A lifter's carriage runs inside its mast on four track rollers, each on an axle of its own. Design that axle; at four a lifter we need 1,600 a year.

Take the outer face of the carriage's side plate as datum. The plate is 6 mm thick steel, and is bored after welding. On its inner side parts of the drive stand or pass 1 mm away, so nothing may stand out there. On the outer side the mast's wall is 11 mm away. The roller has a 10 mm bore, is 9 mm wide and 32 mm across, and its inner ring has a 15 mm shoulder. Its middle must run 5.5 mm from the datum, over the track.

Each roller presses with up to 790 N across the axle, always from the same side, while the platform goes up and down.

There is no room for a nut or a head on either side, so the axle is held by press fits alone. It is turned from C45, 16 mm long in all.

The plate's end is a spigot, 12.04 mm across and 6 mm long, for a 12 mm bore. It ends flush with the plate's inner face. The roller's end is a 10.01 mm journal, as long as the ring is wide.

Between them is a collar, 15 mm across and 1 mm thick. It stops the axle at the right depth, touches only the roller's inner ring, and keeps the turning outer ring off the plate. It also brings the roller's middle to 5.5 mm. The roller then runs 1 mm from the mast's wall, so it couldn't come off even if its fit loosened.

Bending stress is greatest where the journal meets the collar: 790 N x 4.5 mm over 98 mm³, or 36 MPa. Chamfers of 0.4 mm lead both ends in.

CAD program (CadQuery, mm):

```python
"""Roller axle, with the roller's end up. z = 0 is the collar's face against the roller; the plate's outer face, the brief's datum, is at z = -1."""

import cadquery as cq

CHEEK_T = 6
LR200 = (10, 15.1, 32, 9)
AXLE_SEAT, AXLE_FIT, COLLAR_D, COLLAR_T, LEAD_IN = 12, 0.04, 15, 1, 0.4
SEAT_FIT = 0.01
AXLE_ENDS = [(AXLE_SEAT + AXLE_FIT, CHEEK_T), (LR200[0] + SEAT_FIT, LR200[3])]  # spigot and journal: diameter, length

(spigot, deep), (journal, long) = AXLE_ENDS

result = (
    cq.Workplane("XY")
    .circle(journal / 2)
    .extrude(long)
    .union(cq.Workplane("XY").circle(spigot / 2).extrude(-(deep + COLLAR_T)))
    .union(cq.Workplane("XY").circle(COLLAR_D / 2).extrude(-COLLAR_T))
    .faces("<Z or >Z")
    .edges()
    .chamfer(LEAD_IN)
)
```
